A zoom camera of about 0.35 kg on a robot's arm is panned and tilted by two micro servos, and this body holds both. Take the bracket's top as z = 0 on the vertical pan axis; the tilt axis is level, 50 mm up and 11 mm ahead, and the camera's cradle starts 19 mm to one side. Each servo is 23 x 12 x 26 mm, with ears 37 mm long whose screws are 32 mm apart and 12 mm behind the horn's face; the output is 5.5 mm off the middle. Between each horn and what it turns stands a bearing unit 10.5 mm high, on a flange of 49 x 26 mm, which reaches 30 mm ahead of the pan axis and takes four M2.5 screws, 42 x 19 mm apart. One lead, 1.6 mm thick, enters for each servo. Rain and hose water reach it, and 100 are built a year.

Two servos at right angles in one sealed body call for deep pockets, so I mill the head from a 6061 block; a mould would not pay at 100 a year. It is 49 mm long, like the bearing units' flanges, which close the pockets.

The pan servo goes in from below and the tilt servo from the camera's side. Their pockets are 30.5 mm deep, with a wider step 12 mm down for the ears. The foot is 26 mm wide. Above it the body shifts away from the camera, from 8.5 mm on the cradle's side to 24 mm on the other, so that the second bearing unit fits beside it. Each pocket has four M2.5 threads round it for the flange. Two 4.5 mm holes, 14 mm deep, take sleeved leads: the pan servo's in the back, the tilt servo's in the front.

A micro servo's lead leaves the case at the output's end, which lies at the back for the pan servo but at the front for the tilt servo. From a hole in the back the tilt servo's lead would have to pass its case, and the 1 mm beside that does not pass a 1.6 mm lead. So each hole meets its own servo's output end, and outside the head the tilt lead turns back along the side away from the camera.

CAD program (CadQuery, mm):

```python
"""Pan head."""

import cadquery as cq

SERVO = (23, 12, 26)
SERVO_AXIS = 5.5
SERVO_EARS = 37
SERVO_EAR_PITCH = 32
SERVO_EAR_AT = 12
HORN_D = 16.5
HEAD_HALF, HEAD_BACK, HEAD_FRONT, HEAD_SIDE, TILT_AXIS, HEAD_LEADS = 13, 19, 30, 24, (19, 11, 50), [(0, 34), (-17, 50)]
LEAD_BUSH = (1.7, 4.5, 13)
PIVOT_L = 10.5
PIVOT_SCREWS = [(x, y) for x in (3.5 - HEAD_FRONT, HEAD_BACK - 3.5) for y in (-9.5, 9.5)]


def servo_pocket(body, plane):
    """Room for a servo whose horn's face lies at plane, with the holes for its ears."""
    mouth, half_w = cq.Workplane(plane), SERVO[1] / 2 + 1
    for half, depth in ((SERVO_EARS / 2 + 1.5, SERVO_EAR_AT), (SERVO[0] / 2 + 1.5, SERVO[2] + 4.5)):
        room = (
            cq.Workplane(plane)
            .moveTo(-SERVO_AXIS, 0)
            .rect(2 * half, 2 * half_w)
            .extrude(-depth)
            .edges(cq.selectors.ParallelDirSelector(plane.zDir))
            .fillet(4.1)
        )
        body = body.cut(room)
    ears = mouth.workplane(offset=-SERVO_EAR_AT).pushPoints(servo_ears()).circle(2 / 2).extrude(-5)
    horn = cq.Workplane(plane).circle((HORN_D + 3.5) / 2).extrude(-4.5)
    screws = cq.Workplane(plane).pushPoints(PIVOT_SCREWS).circle(2.5 / 2).extrude(-6)
    return body.cut(ears).cut(horn).cut(screws)


def servo_ears():
    return [(-SERVO_AXIS + s * SERVO_EAR_PITCH / 2, 0) for s in (-1, 1)]


def servo_places():
    """The pan and the tilt servo in the head, whose z is the pan axis and whose -y looks ahead."""
    x, y, z = TILT_AXIS
    return cq.Plane((0, 0, PIVOT_L), (0, 1, 0), (0, 0, -1)), cq.Plane((x - PIVOT_L, -y, z), (0, -1, 0), (1, 0, 0))


face, step, top = TILT_AXIS[0] - PIVOT_L, TILT_AXIS[2] - HEAD_HALF - 0.3, TILT_AXIS[2] + HEAD_HALF
front = [
    (-HEAD_HALF, PIVOT_L),
    (HEAD_HALF, PIVOT_L),
    (HEAD_HALF, step),
    (face, step),
    (face, top),
    (-HEAD_SIDE, top),
    (-HEAD_SIDE, step + 4),
    (-HEAD_HALF, step + 4),
]
head = (
    cq.Workplane("XZ", origin=(0, HEAD_BACK, 0))
    .polyline(front)
    .close()
    .extrude(HEAD_BACK + HEAD_FRONT)
)
head = head.edges("|Y").edges("<X").fillet(4)
inner_corner = (-HEAD_HALF, (HEAD_BACK - HEAD_FRONT) / 2, step + 4)
head = head.edges("|Y").edges(cq.selectors.NearestToPointSelector(inner_corner)).fillet(6.5)

for place in servo_places():
    head = servo_pocket(head, place)

# each at its servo's output end
(back_x, back_z), (front_x, front_z) = HEAD_LEADS
lead_depth = HEAD_BACK - 5
head = head.cut(
    cq.Workplane("XZ", origin=(back_x, HEAD_BACK, back_z)).circle(LEAD_BUSH[1] / 2).extrude(lead_depth)
).cut(
    cq.Workplane("XZ", origin=(front_x, -HEAD_FRONT, front_z)).circle(LEAD_BUSH[1] / 2).extrude(-lead_depth)
)

result = head
```
